One shaft carries both the strap's feed wheel and the worm wheel that drives it. Positions along it, in mm, from the outer face of the first bearing:

- 0 to 12: needle bearing for a 12 mm journal
- 13.6 to 29.6: feed wheel
- 31.1 to 43.1: needle bearing for 16 mm
- 43.4 to 61.4: worm wheel's hub
- 61.8 to 73.8: needle bearing for 12 mm; a blind wall follows at 74.7

The bearings have no inner rings. Both wheels have 16 mm bores with two opposite keyways, for standard 5 × 5 × 16 keys.

When the tool stalls, the shaft passes 73 N m, the strap loads the feed wheel with 12 kN and the worm adds 4.4 kN at the other wheel. The shaft must not wander endways. It runs in grease, next to scale from the strap, and we build 1,200 tools a year.

Needles run straight on this shaft, so its surface is also a bearing race. That means 16MnCr5, turned, with the keyways milled, case-hardened to 60 HRC and the seats ground.

The middle is 16 mm across and 49.4 mm long, with a 12 mm journal at each end. The shoulders stop 0.2 mm short of the end bearings, which keeps the shaft in place endways.

The feed wheel sits midway between its two bearings, so each takes about 6 kN. Bending there is 6,000 × (15.5 − 4) ≈ 69 N m. Through the two keyways, at the worst angle, that gives about 270 MPa, which the steel's core carries.

Each wheel gets two opposite keys, because one alone would see twice the side pressure. The keyways are 3 mm deep and closed at both ends, so the keys can't creep along the shaft.

The model, in CadQuery:

```python
"""Wheel shaft. It lies along z; z = 0 is 26.1 mm in from the outer face of the first bearing."""

import cadquery as cq

ROOM = 14
COVER_Y = -26
SHAFT_D, JOURNAL_D, KEY, KEY_L, KEY_YS = 16, 12, 5, 16, (-4.5, 26.3)
GEAR_HUB = (17.3, 35.3)


def rod(d, start, end, lead=0.5):
    """Outline of a plain length with both ends chamfered."""
    return [(d / 2 - lead, start), (d / 2, start + lead), (d / 2, end - lead), (d / 2 - lead, end)]


KEY_FLOOR = SHAFT_D / 2 - 3
SHOULDERS, SHAFT_END = (-ROOM + 0.1, GEAR_HUB[1] + 0.2), 48
WHEEL_SHAFT = [(JOURNAL_D / 2 - 0.5, COVER_Y), (JOURNAL_D / 2, COVER_Y + 0.5), (JOURNAL_D / 2, SHOULDERS[0]), *rod(SHAFT_D, *SHOULDERS, 0.4),
               (JOURNAL_D / 2, SHOULDERS[1]), (JOURNAL_D / 2, SHAFT_END - 0.5), (JOURNAL_D / 2 - 0.5, SHAFT_END)]

shaft = (
    cq.Workplane("XZ")
    .polyline([(0, COVER_Y), *WHEEL_SHAFT, (0, SHAFT_END)])
    .close()
    .revolve(360, (0, 0, 0), (0, 1, 0))
)
for way in (-1, 1):  # two keys for each wheel
    keys = (
        cq.Workplane("YZ", origin=(way * KEY_FLOOR, 0, 0))
        .pushPoints([(0, y) for y in KEY_YS])
        .slot2D(KEY_L, KEY, 90)
        .extrude(way * KEY)
    )
    shaft = shaft.cut(keys)

result = shaft
```
